The rear panel of a self-charging robot closes the battery's opening and carries the charging parts. From the middle of its outer face, x to the right and y up, it takes two contact bars 60 × 10 mm at y −18 and +2, each on M3 studs at x ±20; a 16 mm charge socket at x 43; a main switch in a 19.2 × 12.9 mm cut-out at x −43; and an 8 mm infrared receiver at y 21. The surrounding cover has an opening of 207 × 95 mm with 8.5 mm corners. Steel brackets lie 12 mm behind the outer face, with M4 threads at x ±91, y ±32. The dock can push one contact bar with 200 N. The panel must insulate, stand wiping with disinfectant, and come off for battery changes; 800 a year.

The panel has to insulate live contacts and fit an opening with an even gap, so I mould it in a low-warp PBT with 30% glass fibre, as a shallow tray of 206 × 94 mm with 2.5 mm walls.

Four sunk wells run the full 12 mm back to the brackets. They seat the screws below the surface and pass the dock's push straight into steel.

Between the wells the skin spans 182 mm. The contact bars lie flat on it, so 200 N at a bar's middle bends it there, 91 mm from the screws, which take 100 N a side: 9.1 N m. With the rim alone that gives about 47 MPa. Two ribs, 1.5 mm thick and running from screw to screw, bring it to about 31 MPa if the whole height shares the load. The lower contact sits below the middle, 14 mm from the lower screws and 50 mm from the upper ones, so the lower half takes 50/64 of the moment, 7.1 N m, and sees about 48 MPa. ABS yields near 40 MPa, so a panel of ABS would be overloaded by about a fifth. The glass-filled PBT breaks above 100 MPa, twice what the push asks of it, and stands wiping with disinfectant. The panel still needs a push test.

The ribs are thinner than the wall, to limit sink marks.

CAD program (build123d, mm):

```python
"""Dock panel, moulded in low-warp PBT with 30% glass fibre: ABS would yield under the dock's push."""

import math
from build123d import *

CLEAR = {2: 2.4, 3: 3.4, 4: 4.5, 5: 5.5, 6: 6.6}
WALL, DRAFT = 2.5, 1.5
WELL_D = 10  # sunk seat of an M4 head
RIB = 1.5
PANEL_HOLE_D = 16
DOCK_W = 206
DOCK_H = 94
DOCK_R = 8
DOCK_DEPTH = 12
DOCK_SCREW = (91, 32)
CONTACT_Y = (-18, 2)
CONTACT_STUD_X = 20
SWITCH_X, SWITCH_CUT, SOCKET_X, BEACON_Y, BEACON_D = -43, (19.2, 12.9), 43, 21, 8
UP, DOWN = (Align.CENTER, Align.CENTER, Align.MIN), (Align.CENTER, Align.CENTER, Align.MAX)


def tan(degrees):
    return math.tan(math.radians(degrees))


def four(x, y):
    """Four places, symmetric about both axes."""
    return [(sx * x, sy * y) for sy in (-1, 1) for sx in (-1, 1)]


def rounded(width, length, radius, x=0, y=0, z=0):
    with BuildSketch(Plane.XY.offset(z)) as sketch:
        with Locations((x, y)):
            RectangleRounded(width, length, radius)
    return sketch.sketch


def holes(places, d, depth=None):
    """Holes along -z of each place; through all if no depth is given."""
    with Locations(*places):
        if depth:
            Cylinder(d / 2, depth, align=DOWN, mode=Mode.SUBTRACT)
        else:
            Hole(d / 2)


def cones(places, d, height, draft=DRAFT, mode=Mode.ADD):
    """Drafted bosses or cores: d across at each place, narrowing over the height, up or down."""
    tip = d / 2 - abs(height) * tan(draft)
    with Locations(*places):
        Cone(*((d / 2, tip) if height > 0 else (tip, d / 2)), abs(height), align=UP if height > 0 else DOWN, mode=mode)


def at_height(places, z):
    return [(x, y, z) for x, y in places]


def wells(places, top, depth, hole=CLEAR[4]):
    """Sunk screw seats that hang from a moulded wall whose outer face is at top."""
    cones(at_height(places, top - WALL / 2), WELL_D + 2 * WALL, WALL / 2 - depth)
    cones(at_height(places, top), WELL_D, WALL - depth, mode=Mode.SUBTRACT)
    holes(at_height(places, top), hole, depth)


CONTACT_STUDS = [(x, y) for y in CONTACT_Y for x in (-CONTACT_STUD_X, CONTACT_STUD_X)]


def dock_body(inset):
    with BuildPart() as part:
        extrude(rounded(DOCK_W - 2 * inset, DOCK_H - 2 * inset, DOCK_R - inset, z=-DOCK_DEPTH), DOCK_DEPTH - inset, taper=DRAFT)
        fillet(part.edges().group_by(Axis.Z)[-1], WALL + 0.2 - inset)
    return part.part


with BuildPart() as part:
    add(dock_body(0))
    add(dock_body(WALL), mode=Mode.SUBTRACT)
    with BuildSketch(Plane.XY.offset(-WALL)):  # a rib from screw to screw takes the push of the dock
        with GridLocations(0, 2 * DOCK_SCREW[1], 1, 2):
            Rectangle(2 * DOCK_SCREW[0], RIB)
    extrude(amount=WALL - DOCK_DEPTH, taper=0.5)
    wells(four(*DOCK_SCREW), 0, DOCK_DEPTH)
    holes(CONTACT_STUDS, CLEAR[3], WALL)
    holes([(SOCKET_X, 0)], PANEL_HOLE_D + 0.2, WALL)
    holes([(0, BEACON_Y)], BEACON_D + 0.1, WALL)
    with Locations((SWITCH_X, 0)):
        Box(*SWITCH_CUT, WALL, align=DOWN, mode=Mode.SUBTRACT)

result = part.part
```
